This is the face that customers bolt their tools to, at the end of a robot's wrist. All depths count from that face.

Behind it, a reducer's output ends at 12 mm. It is 64 mm across, with a spigot 47 mm in diameter and 3.5 long, and twelve M3 threads on a circle of 54. The fixed housing round it is 90 mm across with a bore of 81, and ends at 8 mm. A fixed tube of 24 mm comes through the centre and ends at 3.5 mm.

Tools have four M5 screws on a circle of 40, at 45° to a line with two 5 mm pins: a round one 20 mm from the centre and, on the other side, a diamond one at 19 mm, which takes up the scatter of their distance. Some have a 30 mm spigot, 2.5 long. A tool may load the face with 120 N, 250 mm ahead. Tools are changed often. Make 1,500 yearly.

Tools change often, so the threads must last: C45 steel, turned from bar and nickel-plated with the fits masked.

The tool load makes 120 x 0.25 = 30 N m. If two opposite M5 screws take it all, that is 30 / 0.04 = 750 N each, which 8 mm of steel thread holds easily. That thickness sets the web between the tool face and the reducer's recess.

A rim of 90 mm matches the housing. It is 7 mm thick, which leaves a gap of 1 mm to the fixed face. Behind it a 64 mm hub reaches into the housing to the reducer. A recess 4 mm deep takes the reducer's spigot, and a bore of 25 clears the fixed tube by 0.5 mm all round.

The twelve M3 heads sit in hollows 3.5 mm deep, so the tool seats flat over them. For tools with a spigot there is a recess of 30 x 3 mm.

The part in build123d (millimetres):

```python
"""Flange."""

import math
from collections import namedtuple
from build123d import *

WRIST_LONG = 80
PITCH = {3: 0.5, 4: 0.7, 5: 0.8}
CLEAR = {3: 3.4, 4: 4.5, 5: 5.5}
LEAD_IN = 0.5
Gear = namedtuple("Gear", "size grams screw ring ring_high ring_circle ring_count ring_pilot ring_pilot_high hub high hub_circle hub_count hub_pilot hub_pilot_high shaft bore bearing sleeve_circle wall pulley_at")
GEARS = {25: Gear(25, 2100, 4, 110, 22, 102, 12, 80, 7, 90, 40, 77, 16, 60, 5, 38, 29, (52, 7), 64, 7.5, 53),
         20: Gear(20, 1380, 3, 90, 19, 84, 12, 66, 6, 75, 35, 62, 16, 50, 4, 30, 21, (37, 4), 46, 6, 53),
         17: Gear(17, 660, 3, 80, 14, 74, 6, 56, 5, 64, 24, 54, 12, 47, 3.5, 25, 19, (32, 4), 46, 5, 32.5)}
GEARS["J6"] = GEARS[17]._replace(shaft=30, bore=25, bearing=(37, 4))
GEARS[32] = CUP = Gear(32, 2800, 5, 110, 50, 100, 16, 80, 7, 80, 56, 64, 16, 52, 5, 35, 29, (47, 7), 64, 7.5, 70)
J6_SEAT = -44
FLANGE_D, FLANGE_RIM, FLANGE_BORE, FLANGE_CLOCK, TOOL_CIRCLE, TOOL_PINS, TOOL_PILOT = 90, 7, 25, -5, 40, (20, -19), (30, 3)


def slope(degrees):
    return math.tan(math.radians(degrees))


def polar(r, degrees):
    return r * math.cos(math.radians(degrees)), r * math.sin(math.radians(degrees))


def circle_of(d, count, first=0):
    return [polar(d / 2, first + k * 360 / count) for k in range(count)]


def on_z(z, way=1):
    return Plane((0, 0, z), x_dir=(1, 0, 0), z_dir=(0, 0, way))


def profile(corners):
    """A flat face through corners (u, v), or (u, v, radius)."""
    points, rounds, edges = [Vector(c[0], c[1]) for c in corners], [], []
    for k, (c, p) in enumerate(zip(corners, points)):
        back, on = (points[k - 1] - p).normalized(), (points[(k + 1) % len(points)] - p).normalized()
        half = math.radians(back.get_angle(on)) / 2
        rounds.append([p] if len(c) == 2 else [p + back * (c[2] / math.tan(half)), p + (back + on).normalized() * (c[2] / math.sin(half) - c[2]), p + on * (c[2] / math.tan(half))])
    for arc, following in zip(rounds, rounds[1:] + rounds[:1]):
        if len(arc) > 1:
            edges.append(Edge.make_three_point_arc(*arc))
        if (following[0] - arc[-1]).length > 1e-5:
            edges.append(Edge.make_line(arc[-1], following[0]))
    face = Face(Wire(edges))
    return face if face.normal_at().Z > 0 else -face


def turned(corners, at=Plane.XY):
    """A solid of revolution through corners (r, z)."""
    return at * Solid.revolve(Plane.XZ * profile(corners), 360, Axis.Z)


def points(plane, spots, z=0):
    return [plane.from_local_coords((s[0], s[1], z)) for s in spots]


Tapped = namedtuple("Tapped", "what d deep spots")
Drilled = namedtuple("Drilled", "what d deep spots")
Reamed = namedtuple("Reamed", "what d deep spots")
Pilot = namedtuple("Pilot", "what d deep spots")  # H7, with a lead-in
Recess = namedtuple("Recess", "what d high open spots")  # spots lie on its floor; open: the diameter that is free before the cut
BackFace = namedtuple("BackFace", "what d high spots")  # faced from behind, through a pilot
Pocket = namedtuple("Pocket", "what cutter high a b")  # a and b: opposite corners of its floor


def feature_solids(plane, f):
    if isinstance(f, Pocket):
        a, b = plane.to_local_coords(Vector(f.a)), plane.to_local_coords(Vector(f.b))
        floor = profile([(u, v, f.cutter / 2) for u, v in ((a.X, a.Y), (b.X, a.Y), (b.X, b.Y), (a.X, b.Y))])
        return [Solid.extrude(plane.offset(a.Z) * floor, plane.z_dir * f.high)]
    r = f.d / 2
    if isinstance(f, Tapped):
        core, tip = r - PITCH[f.d] / 2, f.deep + 2.5 * PITCH[f.d]
        section = [(0, 0.3), (r, 0.3), (r, -f.deep), (core, -f.deep), (core, -tip), (0, -tip - core * slope(20))]
    elif isinstance(f, Pilot):
        section = [(0, 0.3), (r + LEAD_IN + 0.3, 0.3), (r, -LEAD_IN), (r, -f.deep), (0, -f.deep)]
    elif isinstance(f, Recess):
        section = [(0, 0), (r, 0), (r, f.high), (0, f.high)]
    elif isinstance(f, BackFace):
        section = [(0, 0), (r, 0), (r, -f.high), (0, -f.high)]
    else:
        section = [(0, 0.3), (r, 0.3), (r, -f.deep), (0, -f.deep - r * slope(20))]
    return [turned(section, Plane(p, x_dir=plane.x_dir, z_dir=plane.z_dir)) for p in f.spots]


def machine(sides):
    """Takes the features of each side out of the part that is being built."""
    for plane, features in sides.values():
        for feature in features:
            add(feature_solids(plane, feature), mode=Mode.SUBTRACT)


def bore_line(d, low, high, edge=0.3):
    """The corners of a bore with a lead-in at each end, from high down to low."""
    return [(d / 2 + edge, high), (d / 2, high - edge), (d / 2, low + edge), (d / 2 + edge, low)]


def rim_line(d, low, high, edge=0.3):
    """The corners of an outer diameter with both edges broken, from low up to high."""
    return [(d / 2 - edge, low), (d / 2, low + edge), (d / 2, high - edge), (d / 2 - edge, high)]


def lathe(corners):
    """Revolves the corners (r, z) into the part that is being built."""
    revolve(Plane.XZ * profile(corners), Axis.Z)


FLANGE_HIGH = WRIST_LONG + J6_SEAT - GEARS[17].high
FLANGE_LINES = ([*rim_line(FLANGE_D, 0, FLANGE_RIM, 0.8), (GEARS[17].hub / 2, FLANGE_RIM), *rim_line(GEARS[17].hub, 0, FLANGE_HIGH)[2:]],
                [*bore_line(GEARS[17].hub_pilot, 0, FLANGE_HIGH)[:2], (GEARS[17].hub_pilot / 2, 8), (FLANGE_BORE / 2, 8), (FLANGE_BORE / 2, TOOL_PILOT[1]),
                 (TOOL_PILOT[0] / 2, TOOL_PILOT[1]), *bore_line(TOOL_PILOT[0], 0, 0)[2:]])
FLANGE_SCREWS = circle_of(GEARS[17].hub_circle, GEARS[17].hub_count, -FLANGE_CLOCK)
TOOL_SCREWS = circle_of(TOOL_CIRCLE, 4, 45)
FLANGE_WORK = {"tool face": (on_z(0, -1), [Drilled("reducer screws", CLEAR[3], FLANGE_HIGH + 1, points(Plane.XY, FLANGE_SCREWS)), Recess("screw heads", 6, 4, 0, points(on_z(3.5), FLANGE_SCREWS)),
                                           Tapped("tool screws", 5, 9.7, points(Plane.XY, TOOL_SCREWS)), Reamed("pin holes 5 H7", 5, 5, [(x, 0, 0) for x in TOOL_PINS])])}

with BuildPart() as part:
    lathe([*FLANGE_LINES[0], *FLANGE_LINES[1]])
    machine(FLANGE_WORK)

result = part.part
```
